Under a laser welding head, the body of a beam scanner sticks out and needs a housing against spatter and knocks. Datum: the scanner's axis, and the head's flat underside, depths measured downward.

- Scanner: 22 mm across, down to 17. Six thin wires leave its rear side at 12 and go up into a cable hood through a hole at (2, -29).
- Joint: a rubber gasket, 0.8 mm when squeezed.
- M3 threads in the underside at (±14.5, 24) and (±14.5, -12.5).
- The underside and the hood's bottom are level, and carry the gasket from y -38 to +32, x ±20.
- In front, the lens housing begins at y +45. A gas fitting on it begins about 49 down.

The wires must not be pinched or chafed. It should come off with a hand tool from below. Volume is 150 a year.

At this volume a milled block of 6061 needs no tooling, and it shrugs off spatter where a plastic moulding would melt.

The block is 40 x 70 mm, like the gasket, and reaches 32 mm down, well clear of the gas fitting. One pocket does the inside. It is 28 mm wide round the scanner and leaves 5 mm below it. Toward the rear it narrows to a 16 mm channel for the wires. The narrowing leaves solid metal round the two rear screws. The pocket's corners are rounded at 6.5 mm, so an ordinary end mill cuts it and no sharp edge touches the wires.

Under the hood the outside steps up by 7 mm, leaving a 3 mm floor below the wires.

Four M3 x 30 screws pass right through from below. Their heads are sunk 8 mm deep, out of the spatter, and a plain hexagon key takes the cap off.

The model, in OpenSCAD:

```openscad
// Galvo cap. Z points up; the scanner's axis is at x 0, y -66, and the head's underside at z -172.

$fn = 96;

eps = 0.01;

// M3 cap screws
HOLE = 3.4;
COUNTERBORE = 6.5;

GASKET_GAP = 0.8;
WALL = 3;  // the floor below the wires
BODY_Z = [-172, -97];
CAP_END = -204;
CAP_GRIP = 24;  // the length clamped
CAP_SCREWS = [for (x = [-14.5, 14.5], y = [-42, -78.5]) [x, y, BODY_Z[0]]];
CAP_FACE = BODY_Z[0] - GASKET_GAP;
CAP_PLAN = [[-20, -104], [20, -104], [20, -34], [-20, -34]];

room = [[-14, -51], [14, -51], [14, -71], [8, -80], [8, -101], [-8, -101], [-8, -80], [-14, -71]];

// An outline with all its corners rounded, outer and inner.
module outline(corners, radius) {
    offset(r = -radius) offset(delta = radius)
        offset(r = radius) offset(delta = -radius)
            polygon(corners);
}

module slab(start, end, corners, radius) {
    translate([0, 0, start])
        linear_extrude(end - start)
            outline(corners, radius);
}

module block(x0, x1, y0, y1, z0, z1) {
    translate([x0, y0, z0])
        cube([x1 - x0, y1 - y0, z1 - z0]);
}

// Clearance holes, with counterbores for the heads from below.
module clear(spots, grip) {
    for (p = spots) {
        translate([p[0], p[1], CAP_END - eps])
            cylinder(d = HOLE, h = p[2] - CAP_END + eps);
        translate([p[0], p[1], CAP_END - eps])
            cylinder(d = COUNTERBORE, h = p[2] - grip - CAP_END + eps);
    }
}

module galvo_cap() {
    difference() {
        slab(CAP_END, CAP_FACE, CAP_PLAN, 3);
        block(-20 - eps, 20 + eps, -104 - eps, -86, CAP_END - eps, CAP_END + 7);  // it steps up under the hood
        slab(CAP_END + 7 + WALL, CAP_FACE + eps, room, 6.5);
        clear(CAP_SCREWS, CAP_GRIP);
    }
}

galvo_cap();
```
